In a pneumatic gripper, two piston rods must push and pull one sliding plate. The plate is 10 mm thick; its underside is z = 0 and its rear edge y = 0. The rods' axes are 62 mm apart and 26 mm below the plate. Each rod is 12 mm thick with an M8 thread in its end. With the jaws shut, the rod ends are at y = 28. Opening moves plate and rods 25 mm toward the cylinders. The cylinders' mount is fixed, its face at y = 44, with an 18 mm hole round each rod. The pair of rods pushes with 966 N and pulls with 830 N, many times a day. Thirty are needed a year.

When the jaws open, the rod ends travel to y = 53, which is 9 mm inside the mount. A plain bar would strike the mount first. So the yoke is a bar 16 mm thick with two bosses 12 mm long: they follow the rods into the 18 mm holes with 1 mm all round, and the bar stops 3 mm short.

The rods are held by M8 screws from behind, with their heads sunk 9 mm. Each boss is 16 mm across and keeps 3.5 mm of wall round the 9 mm hole.

The push acts 26 mm below the plate and tries to tip the yoke. Two M6 screws in its top, 8 mm from the edge, take 966 × 26 / (2 × 8) = 1.6 kN each. That load comes back at every stroke, so I use 7075 and threads 12 mm deep. The bar is 96 mm wide, which puts these screws outside the rods. It is milled from solid.

CAD program (CadQuery, mm):

```python
"""Rod yoke. Hangs under the sliding plate; its bosses reach into the mount to the two piston rods.

z = 0 is the plate's underside; y = 0 is the middle of the bar, 8 mm from the plate's rear edge toward the cylinders."""

import cadquery as cq

SIDES = (-1, 1)


def both(*sizes):
    return [side * size for size in sizes for side in SIDES]


CLEAR = {3: 3.4, 4: 4.5, 5: 5.5, 6: 6.6, 8: 9, 10: 11, 12: 13.5, 16: 17.5}
SINK_D = {3: 6.5, 4: 8, 5: 10, 6: 11, 8: 15, 10: 18, 12: 20}
SINK = {3: 3.5, 4: 4.5, 5: 5.5, 6: 6.5, 8: 9, 10: 11, 12: 13}
GRIP_BLOCK = dict(h=30, gap=4.6, w=44, body=44, flange=8, length=77.5, steel=50.5, along=36, across=32, m=5, deep=6)
GRIP_H = 76
BLOCK_Z = GRIP_H - GRIP_BLOCK["h"]
CAM_T = 10
CAM_POST = (44, 50, 56)
CAM_Z = BLOCK_Z - CAM_POST[2] - CAM_T
CYLINDER_X = 31
CYLINDER_Z = -46
YOKE, YOKE_BOSS, YOKE_BOLT_XS = (96, 16, 38), (16, 12), both(38)

(width, thick, height), z = YOKE, CYLINDER_Z - CAM_Z
boss_d, boss_h = YOKE_BOSS
rods = [(x, 0) for x in both(CYLINDER_X)]

bar = cq.Workplane("XY").box(width, thick, height, centered=(True, True, False)).translate((0, 0, -height))
bosses = cq.Workplane("XZ", origin=(0, thick / 2, z)).pushPoints(rods).circle(boss_d / 2).extrude(-boss_h)

yoke = (
    bar.union(bosses)
    .copyWorkplane(cq.Workplane("XZ", origin=(0, -thick / 2, z)))
    .pushPoints(rods)
    .cboreHole(CLEAR[8], SINK_D[8], SINK[8])
    .copyWorkplane(cq.Workplane("XY"))
    .pushPoints([(x, 0) for x in YOKE_BOLT_XS])
    .hole(6, 12)
)

result = yoke
```
